One part in a servo motor is to press the spring behind the rear bearing and to carry the resolver's stator true to the shaft. It seats on a machined face of the aluminium housing, in a recess 78.4 mm across, with three M4 threads 10.5 mm deep, evenly spaced at 33.5 mm radius; forward of that face lies the bearing's 47.02 mm seat with the bearing 10 mm away, and the wave spring, 39.8 to 46.6 mm across, gives its 110 N at a height of 2.2 mm. Behind the face, the resolver is 52.4 mm across with a front end 8 mm long ahead of a 56 × 3 mm collar, it must start 4 mm from the face to lie level with its rotor on the shaft, it must turn for setting before three clamps with M3 × 12 screws at 31.5 mm radius and 6 mm grip hold the collar, and a 20 mm shaft passes through; 2,000 are needed a year.

Everything that matters here is round and on one axis, so I turn it from 6061-T6 tube in two chuckings and then drill it.

A spigot 46.97 mm across enters the bearing's own seat, which centres the resolver on the same bore as the shaft. It is 7.8 mm long and leaves the spring its 10 - 7.8 = 2.2 mm.

The flange is 78 mm across and 12 mm thick, which puts the resolver's front end 12 - 8 = 4 mm behind the housing's face, level with its rotor. Its rear bore, 52.45 mm, lets the resolver turn with 0.05 mm of play. At 8.5 mm deep it leaves 0.5 mm below the resolver, so the collar seats on the flange and not the end. The 38 mm bore gives the shaft plenty of room and leaves 4.5 mm of spigot to press the spring.

Three M4 screws hold it, their heads sunk 5 mm, set midway between the clamps' M3 threads. Those threads are blind, so the 12 mm flange is not pierced there.

The part in CadQuery (millimetres):

```python
"""Retainer. Presses the wave spring, and carries the resolver; its spigot is piloted in the bearing's own seat."""

import math
import cadquery as cq

BELL_LENGTH = 68
FRAME_LENGTH = 55
FRAME_AT = BELL_LENGTH
HOUSING_AT = FRAME_AT + FRAME_LENGTH
LEAD_IN = 0.5
REAR_BEARING, REAR_BEARING_AT = (20, 47, 14, 28.6, 7.9), 154  # 6204
REAR_SEAT_LENGTH = 23
REAR_SEAT_AT = 152
SPRING_GAP = 2.2  # 110 N; 70 to 145 N over the tolerances of the lengths
COLLAR_SEAT_DEPTH = 3
HUB_AT = REAR_SEAT_AT - HOUSING_AT
RECESS_AT = HUB_AT + REAR_SEAT_LENGTH + COLLAR_SEAT_DEPTH
RETAINER_AT = HOUSING_AT + RECESS_AT
RETAINER_D, RETAINER_THICK, RETAINER_BORE = 78, 12, 38
RETAINER_SPIGOT = RETAINER_AT - (REAR_BEARING_AT + REAR_BEARING[2] + SPRING_GAP)
RETAINER_SCREW_RADIUS = 33.5
RETAINER_SCREW_ANGLE = 90
RETAINER_SCREW_SEAT = 7
RESOLVER_D = 52.4
RESOLVER_PILOT = 8
SLIP_FIT, SPIGOT_PLAY = 0.05, 0.03
CLAMP_RADIUS, CLAMP_ANGLE = 31.5, 30
DRILL_POINT = math.tan(math.radians(20)) / 2  # of a 140 degree drill, by its diameter
M3_CLAMP = (3, 0.5, 2.5, 8, 9.5)


def polar(radius, angle):
    return radius * math.cos(math.radians(angle)), radius * math.sin(math.radians(angle))


def around(radius, count, start):
    return [polar(radius, start + k * 360 / count) for k in range(count)]


RETAINER_SCREW_PLACES = around(RETAINER_SCREW_RADIUS, 3, RETAINER_SCREW_ANGLE)
CLAMP_PLACES = around(CLAMP_RADIUS, 3, CLAMP_ANGLE)


def half_section(*points):
    """The (radius, z) outline of a round feature."""
    return cq.Workplane("XZ").polyline(points).close()


def tapped(hole):
    """What a drill and a tap take out, down from z = 0."""
    thread, _, drill, thread_depth, drill_depth = hole
    return half_section(
        (0, 0), (thread / 2, 0), (thread / 2, -thread_depth), (drill / 2, -thread_depth),
        (drill / 2, -drill_depth), (0, -drill_depth - drill * DRILL_POINT),
    ).revolve(360, (0, 0), (0, 1))


outside, spigot, bore, seat = RETAINER_D / 2, (REAR_BEARING[1] - SPIGOT_PLAY) / 2, RETAINER_BORE / 2, (RESOLVER_D + SLIP_FIT) / 2
top, tip, floor = RETAINER_THICK, -RETAINER_SPIGOT, RETAINER_THICK - RESOLVER_PILOT - 0.5
retainer = (
    half_section((bore, tip), (spigot - 0.3, tip), (spigot, tip + 0.3), (spigot, 0), (outside - LEAD_IN, 0), (outside, LEAD_IN), (outside, top),
                 (seat + LEAD_IN, top), (seat, top - LEAD_IN), (seat, floor), (bore, floor))
    .revolve(360, (0, 0), (0, 1))
    .faces(">Z").workplane(origin=(0, 0, top))
    .pushPoints(RETAINER_SCREW_PLACES)
    .cboreHole(4.5, 8, top - RETAINER_SCREW_SEAT)
)
for x, y in CLAMP_PLACES:
    retainer = retainer.cut(tapped(M3_CLAMP).translate((x, y, top)))

result = retainer
```
